This plate floats on eight rubber balls under a drone and carries the whole gimbal. We build 400 a year. Datum is the centre of the gimbal's post, which hangs from four M3 screws on a 33 × 11 mm pattern, the long side across.

Balls: 163 mm ahead and 28 mm behind, at x = ±28 and ±49 in each row. Their 9 mm necks suit 2 mm sheet.

A control board, 56 mm square with M3 holes on a 45 mm square, hangs underneath, centred 96 mm ahead and 18 mm to the left, as seen from above facing ahead.

Fixed beams cross 4 mm above the plate, 39 to 46 mm ahead and 4 to 11 mm behind. Their ends reach down past it, so that only x = ±55 is free there, and the plate must be able to sway. In a 3 g landing the front row carries 11 N.

The plate must be stiff at the 2 mm the balls allow, so I use 6061 aluminium, laser-cut and anodised.

Its outline follows the load. Both ends are 116 mm wide to take the ball rows. Toward the post it narrows to 52 mm, so that it clears the beams' ends by at least 19 mm on each side. The middle part, 94 mm wide, holds the board.

Windows in front of the board, behind it, beside it and over it cut the mass. The weakest section is just ahead of the post, where two strips of 11.4 mm remain. The front balls act 135 mm away: 11 × 135 / 15.2 mm³ = 98 MPa, about a third of yield. I would not open that window further.

The four post holes are 3.2 mm, and so are the board's.

The part in build123d (millimetres):

```python
"""Floating plate. Ahead is -y; the origin lies on the underside, 8 mm ahead of the post's centre."""

from build123d import *

PLATE = 2
CLEAR = 3.2
BOARD_HOLES = 45
DAMPER_NECK = 9
DAMPER_X, DAMPER_Y = (-49, -28, 28, 49), (-155, 36)
POST_Y = 8
POST_SCREW = 5.5
GIMBAL_BOARD_AT = (18, -88)
CUT = Mode.SUBTRACT
SIDES = (1, -1)


def grid(wide, deep, x=0, y=0):
    return [(x + i * wide / 2, y + j * deep / 2) for i in SIDES for j in SIDES]


def both_hands(half):
    """An outline from its half at +x."""
    return half + [(-x, y) for x, y in reversed(half)]


GIMBAL_DAMPERS = [(x, y) for y in DAMPER_Y for x in DAMPER_X]
POST_HEAD_HOLES = grid(33, 2 * POST_SCREW)


def outline(points, radius=0, inside=0):
    """A face through the points, with its corners rounded; inside corners may take a larger radius, for the cutter."""
    if sum(a[0] * b[1] - b[0] * a[1] for a, b in zip(points, points[1:] + points[:1])) < 0:
        points = points[::-1]
    face = Face(Wire.make_polygon(points))
    for a, b, c in zip(points[-1:] + points[:-1], points, points[1:] + points[:1]):
        hollow = (b[0] - a[0]) * (c[1] - b[1]) < (b[1] - a[1]) * (c[0] - b[0])
        if size := max(radius, inside * hollow):
            face = face.fillet_2d(size, [face.vertices().sort_by_distance(b)[0]])
    return face


def holes(points, d=CLEAR):
    with Locations(*points):
        Circle(d / 2, mode=CUT)


def windows(points, wide, deep, radius=3, angle=0):
    with Locations(*points):
        RectangleRounded(wide, deep, radius, rotation=angle, mode=CUT)


front, rear = DAMPER_Y
with BuildPart() as part:
    with BuildSketch():
        add(outline(both_hands([(58, front - 9), (58, front + 9), (47, front + 18), (47, -58), (26, -20), (26, rear - 18), (58, rear - 9), (58, rear + 9)]), 4))
        holes(GIMBAL_DAMPERS, DAMPER_NECK)
        holes([(x, POST_Y + y) for x, y in POST_HEAD_HOLES] + grid(BOARD_HOLES, BOARD_HOLES, *GIMBAL_BOARD_AT))
        windows([(0, -130)], 70, 22, 6)
        windows([GIMBAL_BOARD_AT], 34, 34, 6)
        windows([(-24, GIMBAL_BOARD_AT[1])], 24, 44, 6)
        add(outline(both_hands([(30, -56), (12, -14)]), 5), mode=CUT)
    extrude(amount=PLATE)

result = part.part
```
